Two equal halves, hinged together, form a folding platform. Each carries one finger of a pair of tweezers.

- Datum: the middle of the fold axis, which is the x axis; y points into this half.
- Silicone joints, 0.4 mm thick, have centres at (±0.8, 0) and (±0.8, 3.1), running along y, and at (±1.6, 1.55), running along x. At each the metal ends 0.2 mm from the centre. A 0.7 mm disc lies 0.585 mm from the centre, behind a neck 0.4 mm wide. They are cast in place on primed metal, round a 0.35 mm aluminium post in the middle of each disc. The two on the x axis are the fold; the other four hold links of the platform's legs, one link of each leg along x and both of the leg along y.
- The finger's tenon, 0.4 mm in x and 0.5 in y, stands at (0, 1.55). It must be adjustable by 0.1 mm each way before it is fixed.
- A camera above must see the jaws, 0.7 mm apart, below the datum.
- 8 mN at the jaws, 3.6 mm below, puts 29 µN m into the plate.
- Indoors; ten a year.

Six joints, a finger and a sight hole must share a plate whose edges the joints already fix at 2.8 × 2.7 mm. The question is whether enough metal remains between them.

It is laser-cut from 0.4 mm 6061 sheet, flush with the joints, and anodised dark. The six pockets copy the joints' discs and necks, so with the posts in the discs the rubber is locked by shape along the plate. The pockets' walls are straight, so across the plate only the bond holds it: they must be primed after anodising, before the joints are cast. The finger's slot is 0.6 × 0.7 mm, which gives the tenon 0.1 mm on every side.

Half of a 0.9 mm round window is cut at the fold, wider than the 0.7 mm between the jaws. It leaves the narrowest web between two openings, 0.19 mm to the fold's pockets. Beside the finger's slot 0.73 mm of metal remains in all, and 29 µN m there makes about 1.5 MPa. The outer corners have 0.3 mm radii.

The part in CadQuery (millimetres):

```python
"""Platform half. The rear half; the fold axis is the x axis."""

import cadquery as cq

WAFER = 0.4
X_PITCH, Y_PITCH = 3.1, 1.6  # between the two links of a leg
X_SPAN, Y_SPAN = 3.2, 6.2  # across the platform, joint centre to joint centre
PLATFORM_R, WINDOW_D = 0.3, 0.9
NECK_L, NECK_W = 0.4, 0.4
RING_PITCH = 1.17
POCKET_D = 0.7
TENON_W = 0.5
GLUE_PLAY = 0.2  # round a tenon, so that the jaws can be lined up before the glue sets
RING_AT = RING_PITCH / 2


def dog_bone():
    """The cutter for a soft joint, along x about its centre."""
    rings = (
        cq.Workplane("XY")
        .pushPoints([(-RING_AT, 0), (RING_AT, 0)])
        .circle(POCKET_D / 2)
        .extrude(WAFER, both=True)
    )
    return cq.Workplane("XY").rect(RING_PITCH, NECK_W).extrude(WAFER, both=True).union(rings)


pocket = dog_bone()
half = (
    cq.Workplane("XY")
    .moveTo(0, Y_SPAN / 4)
    .rect(X_SPAN - NECK_L, Y_SPAN / 2 - NECK_L)
    .extrude(WAFER / 2, both=True)
    .edges("|Z and >Y")
    .fillet(PLATFORM_R)
)

for x in (-X_SPAN / 2, X_SPAN / 2):  # one link of each X leg
    half = half.cut(pocket.translate((x, X_PITCH / 2, 0)))

finger_slot = (
    cq.Workplane("XY")
    .box(WAFER + GLUE_PLAY, TENON_W + GLUE_PLAY, 2 * WAFER)
    .translate((0, X_PITCH / 2, 0))
)
half = half.cut(finger_slot)

turned_pocket = pocket.rotate((0, 0, 0), (0, 0, 1), 90)
for x in (-Y_PITCH / 2, Y_PITCH / 2):  # both links of a Y leg, and the fold
    for y in (0, Y_SPAN / 2):
        half = half.cut(turned_pocket.translate((x, y, 0)))

# the jaws are seen through it from above
window = cq.Workplane("XY").circle(WINDOW_D / 2).extrude(WAFER, both=True)
result = half.cut(window)
```
